- Job: grip and seal a round probe tube in a pipe fitting, and let go again so that the tube can be reset.
- Datum: the fitting body's upper face, heights positive upward.
- Tube: 19.05 mm, ground, on the axis.
- Body: conical seat, 23 mm across at the datum, narrowing at 20° a side to a 19.4 mm bore.
- Nut: flat thrust face with a 19.4 mm hole, 5.5 mm above the datum when the grip begins. A 24.1 mm cup runs from that face down to 1.5 mm above the datum.
- Load: the nut pushes with 6.5 kN. The tube must hold against 855 N along its axis.
- With the nut one turn (1.5 mm) loose, the tube must slide without damage to its engraved scale.
- Gas: dry nitrogen, argon or air at 20 bar, 30 bar proof, -40 to 130 °C.
- 1,500 a year.

The same piece has to seal, grip and release, which rules out a metal ring that bites into the tube. PEEK bears 130 °C, closes under load and springs back. It is turned from rod.

The outside cone has the seat's 20° a side, so it bears over a surface and not on an edge. It runs from a 20 mm nose to 24 mm over 5.5 mm. A plain 24 mm back fits the nut's cup with 0.1 mm of play, which leaves hot PEEK little room to creep outward.

The bore is 19.15 mm, 0.1 mm over the tube, so the loose tube slides. Closing that play takes only about 0.14 mm of nut travel. The length of 9.8 mm reaches from the seat to the thrust face at that point.

The back ring has 164 mm², so 6.5 kN presses it at about 40 MPa. Relaxation in hot service remains to be tested.

The model, in FreeCAD:

```python
"""Ferrule. The nut drives it into the body's cone, which closes it on the tube: it grips and seals, and springs back when slackened.

It is drawn upward from its nose at z = 0, which lies 4.26 mm below the brief's datum when the grip begins.
FITTING_TOP, NUT_Z and FERRULE_Z count from the fitting's sealing shoulder, 34 mm below that datum; THRUST_Z counts from the nut's lower face.
"""

from math import radians, tan
import FreeCAD as App
import Part
from FreeCAD import Vector

TUBE_D = 19.05
FITTING_TOP = 34
SEAT_D = 23
SEAT_ANGLE = 20
THRUST_Z = 18
NUT_Z = 21.5
FERRULE_D, FERRULE_NOSE, FERRULE_BORE = 24, 20, 19.15
SEAT_SLOPE = tan(radians(SEAT_ANGLE))
FERRULE_Z = FITTING_TOP - (SEAT_D - FERRULE_NOSE + FERRULE_BORE - TUBE_D) / 2 / SEAT_SLOPE  # as deep as closes it on the tube
FERRULE_L = NUT_Z + THRUST_Z - FERRULE_Z
FERRULE_CONE = (FERRULE_D - FERRULE_NOSE) / 2 / SEAT_SLOPE

# drawn at its free size
ferrule = Part.makeCone(FERRULE_NOSE / 2, FERRULE_D / 2, FERRULE_CONE)
ferrule = ferrule.fuse(Part.makeCylinder(FERRULE_D / 2, FERRULE_L - FERRULE_CONE, Vector(0, 0, FERRULE_CONE)))
ferrule = ferrule.cut(Part.makeCylinder(FERRULE_BORE / 2, FERRULE_L + 2, Vector(0, 0, -1))).removeSplitter()

result = ferrule
Part.show(result)
```
